- Job: stand a reagent vial low in an instrument's deck, so that it can't be knocked over and still lifts out by its cap.
- Deck: 6 mm plate with a 29.4 mm round hole; its top is the datum.
- Vial: 25 mm across, 42 mm tall, under 60 g full and capped. Its cap is 28 mm across and reaches down to 9 mm below the vial's rim.
- Under the deck a frame rail runs 18 mm from the hole's axis.
- The cup must come out for cleaning without tools.
- Indoors, with the odd drip of reagent.
- Two a year.

Nothing loads this but a 60 g vial, and we need two, so it is printed in PETG, upright, with support under the flange.

The cup hangs in the hole by a flange 33.2 mm across and 2 thick. That overlaps the 29.4 mm hole by 1.9 mm all round, so gravity is the only fastening. The body is 28.8 mm outside, loose by 0.6 in the hole and 3.6 mm clear of the rail. With a 1.6 mm wall the bore is 25.6, so the vial slides freely.

Depth follows from the cap. With the floor 30 mm under the deck's top, the vial's rim stands 12 above it and the cap's lower edge 3. The flange takes 2 of that, which leaves 1 mm, about as low as the vial can go with its cap free. Small chamfers lead the vial into the cup and the cup into the deck.

The part in FreeCAD (millimetres):

```python
"""Vial cup."""

import FreeCAD as App
import Part
from FreeCAD import Vector

LEAD_IN = 0.5
VIAL_D = 25
RACK_PLAY = 0.6
CUP_WALL = 1.6
CUP_FLANGE = 2.2
CUP_T = 2
VIAL_CUP_DEPTH = 30


def cup_d(vial_d):
    return vial_d + RACK_PLAY + 2 * CUP_WALL


def rims(part, radius, z):
    return [
        e
        for e in part.Edges
        if isinstance(e.Curve, Part.Circle)
        and abs(e.Curve.Radius - radius) < 1e-3
        and abs(e.Curve.Center.z - z) < 1e-3
    ]


vial_d = VIAL_D
depth = VIAL_CUP_DEPTH

holder = Part.makeCylinder(cup_d(vial_d) / 2, depth + CUP_T, Vector(0, 0, -depth - CUP_T))
holder = holder.makeChamfer(LEAD_IN, rims(holder, cup_d(vial_d) / 2, -depth - CUP_T))
flange = Part.makeCylinder(cup_d(vial_d) / 2 + CUP_FLANGE, CUP_T)
holder = holder.fuse(flange).removeSplitter()
bore = Part.makeCylinder((vial_d + RACK_PLAY) / 2, depth + CUP_T, Vector(0, 0, -depth))
holder = holder.cut(bore)
holder = holder.makeChamfer(LEAD_IN, rims(holder, (vial_d + RACK_PLAY) / 2, CUP_T))

result = holder
Part.show(result)
```
